A pull of 150 N on a cooker's mains cord must not reach the wires inside, and the same part must also hold the thinner cable to the lid: three in each product, 1.5 million a year. It is screwed onto two flat-topped bosses, 7 mm across and 17 mm apart, with 2.9 mm tapping screws whose heads are 5.5 mm across. The cable, 6.5 or 5 mm thick, runs midway between the bosses and square to the line through them; its jacket just touches the plane of the boss tops, and a fixed saddle 3 mm wide presses 0.6 mm into its other side. The space is warm, close to a 180 °C plate, and holds live wiring.

Because the bar lies among live wires in a warm housing, I make it of phenolic, which insulates and does not soften there. It is compression-moulded and parted at the face that bears on the bosses, so a plain two-part mould forms it.

The bar is 24.5 × 7.5 mm and 3.5 mm thick, with 3.2 mm holes at the bosses' 17 mm pitch. Its width covers the screw heads and leaves about 2 mm of material beside each hole.

A flat bar would squeeze the cable by only the 0.6 mm that the saddle presses in. A ridge 8 mm long and 2 mm wide therefore stands 0.6 mm out of the face, across the cable, and presses in opposite the saddle. The bar stops on the bosses, so the squeeze is set by the parts and not by the screwdriver. The ridge is longer than the thicker cord is wide, so one bar serves both cables. The 150 N pull remains to be tested.

The part in CadQuery (millimetres):

```python
"""Cord clamp."""

import cadquery as cq

CORE_DRAFT = 2
CLAMP_PITCH, CLAMP_T, CLAMP_BITE = 17, 3.5, 0.6
CLAMP_SCREWS = [(s * CLAMP_PITCH / 2, 0) for s in (-1, 1)]

outline = cq.Sketch().rect(CLAMP_PITCH + 7.5, 7.5).vertices().fillet(3.5)
bite = cq.Workplane("XY").rect(8, 2).extrude(CLAMP_BITE, taper=15)

result = (
    cq.Workplane("XY")
    .placeSketch(outline)
    .extrude(-CLAMP_T, taper=CORE_DRAFT)
    .union(bite)
    .pushPoints(CLAMP_SCREWS)
    .hole(3.2)
)
```
